- Carries up to 1 A from the copper foil at the core of a wound lithium-ion roll to a tester clip.
- Datum: the roll's end face, with distances measured outwards.
- The tab is welded to the foil while flat; the foil's edge lies 1.25 mm inside the datum.
- In the pouch's top seal, 8.25 to 11.75 mm out, its underside must lie 1.82 mm lower than in the roll. The cup wall leaves about 1.6 mm beyond the datum for that drop.
- Sealant covers it until 14.25 mm out. Beyond that the clip needs at least 12 mm bare, 8 to 10 mm wide and at most 0.2 mm thick.
- It sits in organic electrolyte at the graphite's potential.
- 50,000 a year.

Aluminium would alloy with lithium at this potential, so the tab is annealed nickel. Slit strip, 9 x 0.1 mm, needs only cutting to length, and its surface is conversion-coated so that the sealant bonds. The current density is 1 / 0.9 = 1.1 A/mm².

It reaches 36 mm into the roll for the weld and 27.75 mm out, which leaves 13.5 mm bare for the clip.

The tab stays flat for welding and winding, and closing the pouch bends it. The drop of 1.82 mm is taken at 70°, so the crank uses only about 1.4 mm of length and clears the cup wall. Both bends have an inside radius of 0.5 mm, five thicknesses. The outer fibre stretches by 0.05 / 0.55 = 9 %, which soft nickel takes without cracking.

The model, in OpenSCAD:

```openscad
// Negative tab.

$fn = 96;

HEIGHT = 68;
CUP_Y = 29.75;
TAB_W = 9;
TAB_OUT = 16;
TAB_T = 0.1;
TAB_IN = 36;
CRANK_ANGLE = 70;  // the negative tab's way down from the core
CRANK_R = 0.5;
SEPARATOR_W = 53;
ROLL_END = CUP_Y + SEPARATOR_W / 2;
TAB_END = HEIGHT + TAB_OUT - ROLL_END;
CRANK = 1.824;  // height of the tab's underside in the core above that in the seal

// length of the straight slope, and y where the foot runs out level
slope = (CRANK - (2 * CRANK_R + TAB_T) * (1 - cos(CRANK_ANGLE))) / sin(CRANK_ANGLE);
foot_y = (2 * CRANK_R + TAB_T) * sin(CRANK_ANGLE) + slope * cos(CRANK_ANGLE);

knee = [0, CRANK - CRANK_R];
foot = [foot_y, CRANK_R + TAB_T];

function arc(centre, r, from, to) =
    let (steps = ceil($fn * abs(to - from) / 360))
    [for (i = [0:steps])
        let (a = from + (to - from) * i / steps)
        centre + r * [cos(a), sin(a)]];

module profile() {
    polygon(concat(
        // upper face
        [[-TAB_IN, CRANK + TAB_T]],
        arc(knee, CRANK_R + TAB_T, 90, 90 - CRANK_ANGLE),
        arc(foot, CRANK_R, 270 - CRANK_ANGLE, 270),
        [[TAB_END, TAB_T]],
        // lower face
        [[TAB_END, 0]],
        arc(foot, CRANK_R + TAB_T, 270, 270 - CRANK_ANGLE),
        arc(knee, CRANK_R, 90 - CRANK_ANGLE, 90),
        [[-TAB_IN, CRANK]]
    ));
}

rotate([90, 0, 90])
    linear_extrude(height = TAB_W, center = true)
        profile();
```
